Inside a sealed, upright enclosure on a rover, one part carries all the control components, so that they can be wired on the bench. Origin: the enclosure's middle; u level, v up.

- Enclosure: M4 bosses at (±117, ±78), 12 mm high; 20 mm pillars at (±138, ±88).
- Relay board: M3 holes, 71 x 47 mm pattern about (-66, -59).
- Two converters about (-9, 40) and (-9, 72), each with M3 holes at (-14, -8) and (14, 8) from its middle.
- At least 5 mm of air under these boards.
- Battery holder: M4 screws at (-84, -20) and (-84, 60); 0.68 kg, centred 70 mm out, 2 g jolts.
- Terminal strip: M4 screws at (119, ±57).
- Computer: M3 threads in its base, 85 mm square about (55, -35).
- Taped on: autopilot about (66, 50), receiver about (-20, -4).
- Five a year.

Everything mounts in one plane, so this is a flat plate: 2 mm 5052-H32, laser-cut, with no bends. It measures 254 x 180 mm, and its corners, rounded to 6 mm, pass about 1.5 mm clear of the pillars.

Once the plate is in, nobody can reach behind it. The threads must therefore belong to the plate. Holes of 4.2 mm take self-clinching standoffs for the boards, and holes of 5.4 mm take clinch nuts for the battery holder and the terminal strip. Both kinds are drilled to size after the laser, because the pressed parts need a close hole. The computer is screwed from behind on the bench, through 3.4 mm holes; the 12 mm bosses leave room for those heads. Four 4.5 mm holes fix the plate.

The battery's jolt is 13 N x 70 mm, about 1 N m. Even if only half the plate's width takes it, 127 mm, that is 12 MPa, so 2 mm is ample and still gives the clinch parts enough metal.

The part in FreeCAD (millimetres):

```python
"""Control plate."""

import math
import FreeCAD as App
import Part
from FreeCAD import Vector

BOTH = (-1, 1)
CLEAR = {3: 3.4, 4: 4.5, 5: 5.5, 6: 6.6, 8: 9}  # clearance holes for metric screws
PLATE_SCREWS = (234, 156)
SHEET_T = 2
BOX_PLATE, BOX_PLATE_R = (254, 180), 6
STANDOFF_D = 4.2
CLINCH_D = 5.4
CRADLE_SCREWS = 80
SWITCH_HOLES = (71, 47)
DRIVER_HOLES = (52, 72)
CONVERTER_SCREWS = [(-14, -8), (14, 8)]
COMPUTER_HOLES = (85, 85)
STRIP_SCREWS = 114
CRADLES_AT = [(-1, -84, 20, 0), (1, 60, 43, 90), (1, 60, -43, -90)]
SWITCHES_AT = [(-1, -66, -59, 0), (1, -17, 43, -90), (1, -17, -43, -90)]
DRIVERS_AT = [(1, -78, 43, 0), (1, -78, -43, 0)]
CONVERTERS_AT = [(-1, -9, 40, 0), (-1, -9, 72, 0)]
STRIPS_AT = [(-1, 119, 0, 0), (1, -119, 0, 0)]
COMPUTER_AT = (-1, 55, -35, 0)


def sin(angle):
    return math.sin(math.radians(angle))


def cos(angle):
    return math.cos(math.radians(angle))


def corners(size):
    """The four holes of a rectangular pattern."""
    return [(a * size[0] / 2, b * size[1] / 2) for a in BOTH for b in BOTH]


def on_plate(at, *spots):
    """Spots of a part, as they lie on its box plate."""
    side, u, v, turn = at
    return [(u + x * cos(turn) - y * sin(turn), v + x * sin(turn) + y * cos(turn)) for x, y in spots]


def board_screws():
    """Side, u and v of every standoff."""
    patterns = ((SWITCHES_AT, corners(SWITCH_HOLES)), (DRIVERS_AT, corners(DRIVER_HOLES)), (CONVERTERS_AT, CONVERTER_SCREWS))
    return [(at[0], *spot) for parts, spots in patterns for at in parts for spot in on_plate(at, *spots)]


def paired_screws(parts, apart):
    return [(at[0], *spot) for at in parts for spot in on_plate(at, (0, -apart / 2), (0, apart / 2))]


def box_plate_holes(side):
    holes = [(u, v, CLEAR[4]) for u, v in corners(PLATE_SCREWS)]
    holes += [(u, v, STANDOFF_D) for where, u, v in board_screws() if where == side]
    holes += [(u, v, CLINCH_D) for where, u, v in paired_screws(CRADLES_AT, CRADLE_SCREWS) + paired_screws(STRIPS_AT, STRIP_SCREWS) if where == side]
    return holes + [(u, v, CLEAR[3]) for u, v in on_plate(COMPUTER_AT, *corners(COMPUTER_HOLES)) if side == COMPUTER_AT[0]]


side = -1

length, width = BOX_PLATE
plate = Part.makeBox(length, width, SHEET_T, Vector(-length / 2, -width / 2, 0))
plate = plate.makeFillet(BOX_PLATE_R, [e for e in plate.Edges if e.BoundBox.ZLength > SHEET_T / 2])
holes = [Part.makeCylinder(d / 2, SHEET_T, Vector(u, v, 0)) for u, v, d in box_plate_holes(side)]

result = plate.cut(holes)
Part.show(result)
```
